- Lies under the aluminium roof of an oil relay. It insulates two terminal studs from the roof and stops them turning.
- Datum: the roof's underside, spot-faced 16 mm round each stud. The studs are 18 mm apart.
- Round each stud an insulating sleeve, 9 mm across at most, comes 5 mm down through the roof.
- Studs: M6, with hexagon heads 10 across flats and 2.5 high. A solder tail below each head must stay open to the iron.
- Nuts above are tightened to 2 N m, about 1,700 N of pull on each stud.
- 230 V, tested at 2.5 kV to the roof.
- Oil to 100 °C.
- 4,000 a year; open-and-shut tools.

Two nuts pull this piece hard against the roof, and it must insulate in hot oil. PBT with 30% glass is stiff, takes up little water and comes in a flame-retardant grade. All its hollows open up or down, so a two-part tool will do.

It is a pair of round bosses, 14.5 mm across to fit the 16 mm spot faces, joined by an 8 mm bridge. From above, a socket 5.5 deep takes the 5 mm of sleeve. The two overlap, so there is no straight gap from stud to roof.

Below the socket, 2.5 mm of solid web carries the pull. The head bears on about 56 mm², so the pressure is 30 MPa.

The heads lie flush in hexagon pockets, 10.25 across flats and 2.5 deep. They drop in easily but cannot turn, and the tails stay open below.

The model, in OpenSCAD:

```openscad
// Terminal block, drawn upside down: z = 0 lies on the roof's spot faces and Z points down, away from the roof.
// It takes the two studs' insulating sleeves; the heads lie in hexagon pockets, so that no stud turns with its nut.

$fn = 96;

TERMINAL_PITCH = 18;
TERMINAL_HOLE = 9.5;
BUSH_BORE = 6.2;
STUD_HEAD = 2.5;
BLOCK_D = 14.5;
BLOCK_T = 8;
BLOCK_AF = 10.25;
BLOCK_SOCKET = 5.5;
BRIDGE_W = 8;
eps = 0.01;

r = BLOCK_D / 2;
bore = BUSH_BORE / 2;
socket = TERMINAL_HOLE / 2;
top = BLOCK_T + STUD_HEAD;

module at_terminals() {
    for (x = [-1, 1] * TERMINAL_PITCH / 2)
        translate([x, 0, 0]) children();
}

module sleeve() {
    rotate_extrude()
        polygon([
            [socket, 0],
            [r - 0.1, 0],
            [r, (BLOCK_SOCKET + BLOCK_T) / 2],
            [r - 0.1, top],
            [bore, top],
            [bore, BLOCK_SOCKET],
            [socket - 0.1, BLOCK_SOCKET]
        ]);
}

module head_pocket() {
    translate([0, 0, BLOCK_T])
        cylinder(r = BLOCK_AF / 2 / cos(30), h = STUD_HEAD + eps, $fn = 6);
}

difference() {
    union() {
        at_terminals() sleeve();
        translate([-BRIDGE_W / 2, -BRIDGE_W / 2, BLOCK_SOCKET])
            cube([BRIDGE_W, BRIDGE_W, BLOCK_T - BLOCK_SOCKET]);
    }
    at_terminals() head_pocket();
}
```
